This is the fixed part of a cable gland: it joins the enclosure wall and houses a rubber seal that a hollow screw squeezes. Heights run outward from the wall face. Below it goes a PG13.5 thread (20.4 mm major, 1.411 pitch), 6.5 mm long, for tapped holes countersunk 90 degrees to 20.4 mm or plain holes up to 20.9 mm in 1 mm sheet. Above it, a washer of 18.9 by 13 by 0.61 mm rests at 0.98 mm, carrying an 18.9 mm rubber ring and, between that and the screw, a second such washer. The screw, also PG13.5, brings its tip from 7.5 mm down to 5.0 mm, where its head must land at 11.5 mm. It thrusts with 1,140 N, and a spanner applies 4 N m at the wall. A 12 mm cable passes through. Outside the wall there is a 28 mm circle. The part must conduct to an earthed wall, outdoors, from -25 to +100 °C; 200,000 are needed a year.

An earthed, weatherproof part with two threads suits nickel-plated brass C360, turned from drawn 22 mm hexagon bar whose flats serve the spanner. The barrel is turned to 21.8 mm, just inside those flats, which leaves 0.7 mm over the inner thread. In tension that section carries 1,140 N / 46 mm² = 25 MPa.

The 19.2 mm chamber gives washer and ring 0.3 mm of play. Its thread stops 7.2 mm below the rim: 0.7 mm past the screw's lowest tip, so the screw's lead does not jam, yet high enough to leave plain bore for the rubber to seal on. A 15 mm bore leaves a shoulder under the washer.

Under the collar, the thread relief rises in a 90 degree cone to 20.4 mm. In a 20.9 mm hole this limits float to 0.25 mm and keeps 0.3 mm of seat at the worst flat. The cone also fits the countersink of a tapped hole.

The part in OpenSCAD (millimetres):

```openscad
// Body.

$fn = 96;
eps = 0.01;

THREAD_D = 20.4;
ROOT_D = 19;  // a male thread's root and relief, just under the basic 19.06
THREAD_DEPTH = (THREAD_D - ROOT_D) / 2;
RELIEF_W = 1.1;
CROWN_ANGLE = 20;
ENTRY_L = 6.5;  // DIN 46320
ENTRY_LEAD = 0.8;
COLLAR_AF = 22;
COLLAR_D = 24.7;
COLLAR_T = 3;
BARREL_D = 21.8;
BARREL_TOP = 11.5;
RIM_OUTER_EDGE = 0.3;
RIM_INNER_EDGE = 0.1;
BODY_BORE = 15;
BORE_CHAMFER = 0.5;
CHAMBER_D = 19.2;
TRAVEL = 2.5;  // from finger-tight to the barrel; a thick cable is tight after 0.3 of it, a thin one after 1.8
SHANK_L = 6.5;
BARREL_THREAD_L = SHANK_L + 0.7;  // clears the screw's lead when it is home; below, the ring seals on a plain bore
WASHER_T = 0.61;
RING_H = 6;
NIP = 0.7;  // squeeze of the ring with the screw finger-tight
HEAD_Z = BARREL_TOP + TRAVEL;
WASHER_Z = HEAD_Z - SHANK_L - WASHER_T;
RING_Z = WASHER_Z - (RING_H - NIP);
SHOULDER_Z = RING_Z - WASHER_T;

// How far the cone on a hexagon falls from inner_d to outer_d.
function crown(outer_d, inner_d) = (outer_d - inner_d) / 2 * tan(CROWN_ANGLE);

// Outline [r, z] of a male thread, from its chamfered tip into the relief under the shoulder at z = 0.
function spigot(length, lead) = [
    [ROOT_D / 2, -length],
    [THREAD_D / 2, lead - length],
    [THREAD_D / 2, -RELIEF_W - THREAD_DEPTH],
    [ROOT_D / 2, -RELIEF_W]
];

// Entry thread, collar and barrel. The relief rises to the seat in a 90 degree cone, which centres
// the gland in thin sheet and lies in the countersink of a tapped hole
module outside() {
    rotate_extrude()
        polygon(concat(
            [[0, -ENTRY_L]],
            spigot(ENTRY_L, ENTRY_LEAD),
            [
                [ROOT_D / 2, -THREAD_DEPTH],
                [THREAD_D / 2, 0],
                [COLLAR_D / 2, 0],
                [COLLAR_D / 2, COLLAR_T - crown(COLLAR_D, BARREL_D)],
                [BARREL_D / 2, COLLAR_T],
                [BARREL_D / 2, BARREL_TOP - RIM_OUTER_EDGE],
                [BARREL_D / 2 - RIM_OUTER_EDGE, BARREL_TOP],
                [0, BARREL_TOP]
            ]
        ));
}

// Flats for a 22 mm spanner, DIN 475
module flats() {
    translate([0, 0, -BARREL_TOP])
        cylinder(r = COLLAR_AF / 2 / cos(30), h = 2 * BARREL_TOP + eps, $fn = 6);
}

// Cable bore, seal chamber and the thread for the pressure screw
module inside() {
    rotate_extrude()
        polygon([
            [0, -ENTRY_L - eps],
            [BODY_BORE / 2 + BORE_CHAMFER + eps, -ENTRY_L - eps],
            [BODY_BORE / 2, -ENTRY_L + BORE_CHAMFER],
            [BODY_BORE / 2, SHOULDER_Z],
            [CHAMBER_D / 2, SHOULDER_Z],
            [CHAMBER_D / 2, BARREL_TOP - BARREL_THREAD_L],
            [THREAD_D / 2, BARREL_TOP - BARREL_THREAD_L],
            [THREAD_D / 2, BARREL_TOP - RIM_INNER_EDGE],
            [THREAD_D / 2 + RIM_INNER_EDGE + eps, BARREL_TOP + eps],
            [0, BARREL_TOP + eps]
        ]);
}

difference() {
    intersection() {
        outside();
        flats();
    }
    inside();
}
```
